- Job: the bracket of a work table. It climbs a vertical rail, locks there, and guides a cross slide.
- Datum: middle of its top edge, in the plane of the rail's neck; x outward.
- Rail: 60° dovetail, 90 mm wide, 5 mm deep; a rack 10 mm wide reaches x = 7.
- Pinion: 20 mm across, 16 mm long with hub, axis at x = 15, 26 mm down. Its 8 mm spindle comes from the front.
- Slide: 60° dovetail along x, 53 mm wide, 7 mm deep, with a 4.5 mm gib in front. The gib has M4 screws at x = 30 and 78, and an M6 lock at x = 54, all 4.5 mm down.
- Feed screw: M6, from the outer end, 14 mm down, 35 mm deep.
- The slide's M4 stop screw hangs 11.5 mm down, 14 mm behind centre, and must stop at x = 59.
- Load: 300 N down at x = 70.
- 400 a year.

Stress is low, so the fittings set the sizes. The block is 6061-T6, milled and anodised, 107 mm long and 100 mm wide. At the rail it is 42 mm high, to hold the pinion and to spread the 21 Nm from the load. It tapers to 20 mm at the tip, which leaves 3 mm under the feed thread.

To lock, the rear 8 mm is cut free as a jaw by a 2 mm slit, 43 mm deep, that ends in an 8 mm hole against cracking. An M6 hand screw through the jaw, 15 mm from the rail, draws it toward the solid front flank. Its grip under 300 N is still to be tested.

The pinion goes in from below, through a pocket 18 mm wide. A way 12 mm wide and 7.5 mm deep clears the rack. The slide's groove is 5 mm wider at the front for the gib, and a 6 mm slot in its floor ends the stop screw's travel. Both dovetails are open at their ends for the cutter.

CAD program (OpenSCAD, mm):

```openscad
// Knee. The origin is the middle of the top edge at the rail. Outward is -x here, so the brief's x changes sign; the front is -y.

$fn = 96;
EPS = 0.01;

M4 = 4;
M6 = 6;
CLEAR_M6 = 6.6;  // clearance hole
PITCH_M6 = 1;
FLANK = tan(30);
DOVE_PLAY = 0.08;
DOVE_RELIEF = 0.5;
TABLE_DOVE = [53, 7];
RAIL_DOVE = [90, 5];
GIB_T = 4.5;
GIB_ROOM = 5;
GIB_PLAY = 0.03;
GIB_SCREWS = [-24, 24];
GIB_SCREW_Z = 4.5;
GIB_SEAT_Z = 2;
GIB_NECK = TABLE_DOVE[0] / 2 - TABLE_DOVE[1] * FLANK + GIB_PLAY;
GIB_BACK = GIB_T + GIB_SEAT_Z * FLANK;
GIB_SEAT = GIB_NECK + GIB_BACK;
RAIL_T = 7;
KNEE_Z = 94;
KNEE_L = 107;
KNEE_W = 100;
KNEE_ROOT = 42;
KNEE_TIP = 20;
XLOCK_X = -54;
// a clamp lever draws the slit rear jaw toward the solid front one
JAW_T = 8;
SLIT_W = 2;
SLIT_L = 43;
SLIT_END_D = 8;
SLIT_END = [-SLIT_L, KNEE_W / 2 - JAW_T - SLIT_W / 2];
PINCH_X = -15;
PINCH_Z = -18;
PINCH_THREAD = 25;
PINION_X = -15;
PINION_Z = -26;
PINION_W = 8;
PINION_L = 16;
SPINDLE_D = 8;
SPINDLE_L = 62;
// the pinion goes in from below
POCKET_W = 18;
POCKET_D = 28;
POCKET_TOP = -11;
POCKET_R = 5;
POCKET_Y = PINION_W / 2 - PINION_L + POCKET_W / 2;
RACK_WAY_W = 12;
RACK_WAY_D = 7.5;
TABLE_X = -67;
X_FEED_Z = 80;
FEED_THREAD = 37;
X_TRAVEL = 24;
X_STOP = [25, 14];
X_SLOT_W = 6;
STOP_SLOT_D = 5;
X_SLOT_END = [TABLE_X + RAIL_T + X_STOP[0] - X_TRAVEL + (X_SLOT_W - M4) / 2, X_STOP[1]];


// The section of a dovetail's groove, with the neck on the x axis. gib: the side, 1 or -1, that has room for one.
module dovetail(size, gib = 0) {
    neck = size[0] / 2 - size[1] * FLANK + (gib != 0 ? GIB_PLAY : DOVE_PLAY);
    deep = size[1] + DOVE_RELIEF;
    left = -neck - (gib < 0 ? GIB_ROOM : 0);
    right = neck + (gib > 0 ? GIB_ROOM : 0);
    polygon([
        [left + EPS * FLANK, -EPS],
        [right - EPS * FLANK, -EPS],
        [right + deep * FLANK, deep],
        [left - deep * FLANK, deep]
    ]);
}

// A hole down from the origin. With a pitch, it is a blind thread that ends in the tap drill's hole and its point.
module bore(d, depth, pitch = 0, pointed = false) {
    core = (d - pitch) / 2;
    end = depth + 3.5 * pitch;
    rotate_extrude()
        polygon(concat(
            [[0, EPS], [d / 2, EPS], [d / 2, -depth]],
            pitch > 0 ? [[core, -depth], [core, -end]] : [],
            [[0, pitch > 0 || pointed ? -end - core * 0.6 : -end]]
        ));
}

module front(x, z) {
    translate([x, -KNEE_W / 2, z]) rotate([90, 0, 0]) children();
}

module rear(x, z) {
    translate([x, KNEE_W / 2, z]) rotate([-90, 0, 0]) children();
}

module end_face(y, z) {
    translate([-KNEE_L, y, z]) rotate([0, -90, 0]) children();
}

module table_way() {
    translate([-KNEE_L - EPS, 0, 0])
        rotate([-90, 0, -90])
            linear_extrude(KNEE_L + 2 * EPS)
                dovetail(TABLE_DOVE, gib = 1);
}

module rail_way() {
    translate([0, 0, -KNEE_ROOT - EPS])
        rotate(90)
            linear_extrude(KNEE_ROOT + 2 * EPS)
                dovetail(RAIL_DOVE);
}

module rack_way() {
    translate([-RACK_WAY_D, -RACK_WAY_W / 2, -KNEE_ROOT - EPS])
        cube([RACK_WAY_D + EPS, RACK_WAY_W, KNEE_ROOT + 2 * EPS]);
}

module slit() {
    translate([0, 0, -KNEE_ROOT - EPS])
        linear_extrude(KNEE_ROOT + 2 * EPS)
            translate(SLIT_END) {
                translate([0, -SLIT_W / 2]) square([SLIT_L - RAIL_DOVE[1], SLIT_W]);
                circle(d = SLIT_END_D);
            }
}

module pocket() {
    translate([-POCKET_D, POCKET_Y, POCKET_TOP - KNEE_ROOT / 2])
        rotate([90, 0, 90])
            linear_extrude(POCKET_D + EPS)
                hull()
                    for (y = [-1, 1], z = [-1, 1])
                        translate([y * (POCKET_W / 2 - POCKET_R), z * (KNEE_ROOT / 2 - POCKET_R)])
                            circle(POCKET_R);
}

module stop_slot() {
    translate([X_SLOT_END[0], X_SLOT_END[1], -TABLE_DOVE[1] - DOVE_RELIEF - STOP_SLOT_D])
        linear_extrude(STOP_SLOT_D + EPS)
            hull()
                for (x = [0, X_TRAVEL])
                    translate([x, 0]) circle(d = X_SLOT_W);
}

module knee() {
    difference() {
        rotate([90, 0, 0])
            linear_extrude(KNEE_W, center = true)
                polygon([[0, 0], [-KNEE_L, 0], [-KNEE_L, -KNEE_TIP], [0, -KNEE_ROOT]]);

        table_way();
        rail_way();
        rack_way();
        slit();

        pocket();
        stop_slot();

        rear(PINCH_X, PINCH_Z) {
            bore(M6, PINCH_THREAD, pitch = PITCH_M6);
            bore(CLEAR_M6, JAW_T + EPS);
        }
        front(PINION_X, PINION_Z) bore(SPINDLE_D, SPINDLE_L + 1.5, pointed = true);
        front(XLOCK_X, -GIB_SCREW_Z) bore(M6, KNEE_W / 2 - GIB_SEAT);
        for (x = GIB_SCREWS)
            front(XLOCK_X + x, -GIB_SCREW_Z) bore(M4, KNEE_W / 2 - GIB_SEAT);
        end_face(0, X_FEED_Z - KNEE_Z) bore(M6, FEED_THREAD, pitch = PITCH_M6);
    }
}

knee();
```
